Datum: x = 0 at the fork heel, x ahead; y from the centre line; z from the floor.

- Roof of a truck's white upper housing, with a sloping front for the operator's console.
- Inner face: starts at the front wall, x = 404, z = 1,243, rises 1 in 2 to z = 1,336, then runs level to the back at x = 162.
- Sloping side plates meet it at y = ±310 along the slope; along the level part they widen to ±338 at the back.
- A post, 80 × 100 mm, passes through at x = 149 to 229. The housing is fitted from the front.
- Console: 168 × 580 mm, on six press-in standoffs for 7.1 mm holes, 140 × 536 mm apart with a middle pair. Its screen's body is 104 × 186 mm, 160 mm to the right of centre, looking ahead.
- Load: hands on the console. Visible, painted.
- 100 a year.

Slope and level part are one sheet with a single fold of 27°, so no weld runs along the visible crease. DC01 has a smooth surface for white paint and welds cleanly. At 2 mm it holds the standoffs, and the console's frame stiffens the slope.

The fold lies at x = 218. That makes the slope 208 mm long, enough for the 168 mm console, which is centred 101 mm below the crease.

Since the housing slides on from the front, the post needs a slot open to the back, not a hole. It is 104 mm wide and ends at x = 230.5, which leaves 2 mm at the sides and 1.5 mm ahead.

The screen's opening is 110 × 192 mm, 3 mm clear all round. Side edges stop 0.1 mm short of the neighbouring plates, as a root gap for the weld. Along the level part the gap widens toward the fold, to 0.5 mm just behind it; the weld fills that too.

The part in CadQuery (millimetres):

```python
"""Cap top."""

import cadquery as cq

SEAM = 0.1  # root gap of thin welded sheet
SKIN = 2  # sheet thickness
BODY_FRONT = 412
MAST_X = 112
MAST_W = 104
MAST_FRONT = MAST_X + MAST_W / 2
COVER_HALF = 389
COVER_FRONT = 406
COVER_CORNER = 78
COVER_PLAN = [(COVER_FRONT - COVER_CORNER, -COVER_HALF), (COVER_FRONT, COVER_CORNER - COVER_HALF)]
COVER_PLAN += [(x, -y) for x, y in reversed(COVER_PLAN)]
CAP_BACK = 160
CAP_FRONT_Z = 1243
CAP_TOP = 1338
CAP_SLOPE = 0.5
CONSOLE_S = 101
CONSOLE_BOLTS = [(u, v) for u in (-70, 70) for v in (-268, 0, 268)]
SCREEN_Y, SCREEN_L, SCREEN_W = -160, 104, 186
POST_X = 189
POST_D = 80
POST_W = 100
HEAD_Z = 1650
STANDOFF_D = {3: 4.2, 5: 7.1, 6: 8.7}


def both_sides(*corners):
    """Corners with y > 0, followed by their mirror images."""
    return [*corners, *[(x, -y) for x, y in reversed(corners)]]


def inset(points, distance):
    """The line of points, moved to its left."""
    normals = [cq.Vector(a[1] - b[1], b[0] - a[0]).normalized() for a, b in zip(points, points[1:])]
    pairs = zip([normals[0], *normals], [*normals, normals[-1]])
    return [(cq.Vector(*p) + (m + n) * (distance / (1 + m.dot(n)))).toTuple()[:2] for p, (m, n) in zip(points, pairs)]


CAP_PLAN = [(MAST_FRONT + 2, -COVER_HALF), *COVER_PLAN, (MAST_FRONT + 2, COVER_HALF)]
CAP_INNER = inset(CAP_PLAN, SKIN)
CAP_FRONT = cq.Vector(*CAP_INNER[2], CAP_FRONT_Z)
CAP_CREASE = CAP_FRONT + cq.Vector(-1 / CAP_SLOPE, 0, 1) * (CAP_TOP - SKIN - CAP_FRONT_Z)
CAP_RIDGE = CAP_CREASE + cq.Vector(-1, -CAP_SLOPE, 0) * (CAP_CREASE.x - CAP_BACK - SKIN)
SLOPE = cq.Plane(origin=(CAP_CREASE.x, 0, CAP_CREASE.z), xDir=(1, 0, -CAP_SLOPE), normal=(CAP_SLOPE, 0, 1))
CONSOLE = cq.Plane(origin=SLOPE.toWorldCoords((CONSOLE_S, 0, SKIN)), xDir=SLOPE.xDir, normal=SLOPE.zDir)

# folded sheet
section = [(CAP_FRONT.x, CAP_FRONT.z), (CAP_CREASE.x, CAP_CREASE.z), (CAP_RIDGE.x, CAP_RIDGE.z)]
outer = inset(section, -SKIN)
top = (
    cq.Workplane("XZ", origin=(0, -CAP_RIDGE.y, 0))
    .polyline([*outer, *reversed(section)])
    .close()
    .extrude(-2 * CAP_RIDGE.y)
    .edges(cq.selectors.NearestToPointSelector((outer[1][0], 0, outer[1][1])))
    .fillet(2 * SKIN)
    .edges(cq.selectors.NearestToPointSelector((CAP_CREASE.x, 0, CAP_CREASE.z)))
    .fillet(SKIN)
)

plan = both_sides(
    (CAP_RIDGE.x, -CAP_RIDGE.y - SEAM),
    (CAP_CREASE.x - 1, -CAP_CREASE.y - SEAM),
    (BODY_FRONT, -CAP_CREASE.y - SEAM),
)
top = top.intersect(cq.Workplane("XY").polyline(plan).close().extrude(HEAD_Z))

# round the post
top = top.cut(cq.Workplane("XY").rect(2 * CAP_CREASE.x + 6, POST_W + 4).extrude(HEAD_Z))
notch = (
    cq.Sketch()
    .rect(2 * (POST_X + POST_D / 2 + 1.5 - CAP_CREASE.x) / SLOPE.xDir.x, POST_W + 4)
    .vertices()
    .fillet(6)
)
top = top.cut(cq.Workplane(SLOPE).workplane(offset=-2 * SKIN).placeSketch(notch).extrude(4 * SKIN))

# console openings
openings = (
    cq.Sketch()
    .push([(0, SCREEN_Y)])
    .rect(SCREEN_L + 6, SCREEN_W + 6)
    .reset()
    .vertices()
    .fillet(5)
    .reset()
    .push(CONSOLE_BOLTS)
    .circle(STANDOFF_D[5] / 2)
    .reset()
)
top = top.cut(cq.Workplane(CONSOLE).placeSketch(openings).extrude(-SKIN))

result = top
```
